In a robot joint's brake, a stainless spring-steel wheel is pinched so that it slips at a set torque. This washer lies between the wheel and the springs that load it.

- Shaft: Ø25 with two flats, 23.4 mm across. The washer must turn with it and slide along it freely.
- Springs: conical discs, Ø39.6 outside and Ø25.5 inside, pressing with 330 N.
- Wheel: slips at 2.1 N·m in all, shared by two faces. It must neither seize nor score after long standstill.
- Room: up to 1.5 mm along the shaft, where shims make up the rest, and up to 25 mm from the axis.
- Dry, 0 to 45 °C.
- 6,000 pieces a year.

The washer rubs on hard stainless steel, so I choose phosphor bronze, which doesn't gall against it. The piece is flat, so it is cut from 1 mm sheet and tumbled to take off the burrs that would score the wheel.

It is Ø41, so the springs' outer edge is supported with 0.7 mm to spare.

The bore copies the shaft with 0.1 mm of play all round: Ø25.2, and 23.6 mm between its flats. That lets it slide as the springs settle. Its share of the slip torque is 1.05 N·m, which the flats take at their ends, 4.4 mm from the middle: 1.05 / (2 × 0.0044) = 120 N on each. One millimetre of bronze carries that.

The model, in FreeCAD:

```python
"""Large pressure washer."""

import FreeCAD as App
import Part
from FreeCAD import Vector

WASHER_THICK = 1

bearing = 25
friction = 40
DRIVE_FLAT = 0.8


def clutch_flats():
    """How far the two flats at the brake end lie from the axis."""
    return bearing / 2 - DRIVE_FLAT


WASHER_PLAY = 0.1


def keyed_bore(play):
    flat = clutch_flats() + play
    bore = Part.makeCylinder(bearing / 2 + play, WASHER_THICK)
    return bore.common(Part.makeBox(2 * flat, friction, WASHER_THICK, Vector(-flat, -friction / 2, 0)))


washer = Part.makeCylinder(friction / 2 + 0.5, WASHER_THICK)
washer = washer.cut(keyed_bore(WASHER_PLAY))

result = washer
Part.show(result)
```
